UV lamps on a robot's tower are protected in transit by a round polycarbonate shell in two like halves, 358 mm outside and 2 mm thick. This part stiffens the top of one half, holds it to its twin so that a hand can part them, and tells the robot that the half is in place. Measure from the tower's axis and the shell's top edge. A switch lever, 4 mm high and centred 2.5 mm above the edge, reaches out to a radius of 152 mm and must be held in at 148; it pushes back with 0.4 N. It stands 67.5 degrees from one seam or the other, depending on the half. Metal lamp holders reach out to 144.5 mm, and a knock should land on them, not on glass. Between them, at the same height, the plastic cases of four sensors, two of them the lever switches, reach out to 144.6 mm. The tower's cap begins 20 mm above the edge. Two a robot, 1,000 a year.

Bonding to a polycarbonate shell is simplest in the same plastic, and a flat half ring can be routed from plate without a mould. It is turned over once for the rounded edge.

The ring is 15 mm thick. Its lower 5 mm is 353.8 mm across and fits inside the shell with 0.1 mm all round for adhesive; the upper 10 mm widens to 358 mm, sits on the shell's edge and ends 10 mm under the cap. The 296 mm bore does two jobs. It holds the lever at 148 mm wherever round the ring it stands, so both halves are alike, and it meets the metal holders after 3.5 mm if the sleeve is nudged towards one. Nudged straight at one of the four sensors, it misses that aim: it touches the plastic case after 3.4 mm, where the holders on either side would need 3.8 mm. The glass is not touched either way. To meet the aim, the four sensors must stand 1 mm nearer the axis, and the two switches need levers that reach 1 mm further from their cases, so that they still come out to 152 mm. The cases would then be touched only after 4.4 mm, and the holders take the knock first. The ring stays as it is.

Each seam face is cut back 0.2 mm and has a blind seat for a 6 × 6 mm magnet at a radius of 166 mm. With opposite poles at the two ends, any two halves attract. The upper outer edge is rounded to 8 mm for the hands.

The part in CadQuery (millimetres):

```python
"""Sleeve top ring. Works a sleeve sensor. If the sleeve is nudged, this meets the metal lamp holders or a sensor's case, not the quartz.

z = 0 is the ring's underside, 5 mm below the shell's top edge.
"""

import cadquery as cq

GLUE_GAP = 0.1
SLEEVE_D = 358
SLEEVE_T = 2
SLEEVE_EDGE_R = 8
SLEEVE_RING_T = 15
SLEEVE_REBATE = 5
SLEEVE_TOP_BORE = 296  # it folds the sleeve sensors' levers in by 4
SLEEVE_SEAM, MAGNET, MAGNET_R, MAGNET_Z = 0.4, (6, 6), 166, 9.5  # two like halves, which magnets hold together, come off sideways under any ceiling
SLEEVE_RING_D = SLEEVE_D - 2 * (SLEEVE_T + GLUE_GAP)


def magnet_seat(at):
    """The cutter for a magnet's seat, sunk along +y from at."""
    radius, depth = (MAGNET[0] + GLUE_GAP) / 2, MAGNET[1]
    return (
        cq.Workplane("XY", origin=at)
        .polyline([(0, -1), (radius, -1), (radius, depth), (0, depth + 0.6 * radius)])  # with the drill's point
        .close()
        .revolve(360, (0, 0), (0, 1))
    )


top = (
    cq.Workplane("XY")
    .circle(SLEEVE_RING_D / 2)
    .extrude(SLEEVE_REBATE)
    .faces(">Z")
    .workplane()
    .circle(SLEEVE_D / 2)
    .extrude(SLEEVE_RING_T - SLEEVE_REBATE)
    .faces(">Z")
    .edges()
    .fillet(SLEEVE_EDGE_R)
    .faces(">Z")
    .workplane()
    .hole(SLEEVE_TOP_BORE)
)

beyond_seam = cq.Workplane("XZ", origin=(0, SLEEVE_SEAM / 2, 0)).rect(2 * SLEEVE_D, 2 * SLEEVE_D).extrude(SLEEVE_D)
top = top.cut(beyond_seam)

for s in (1, -1):  # north outward at one end, south at the other
    top = top.cut(magnet_seat((s * MAGNET_R, SLEEVE_SEAM / 2, MAGNET_Z)))

result = top
```
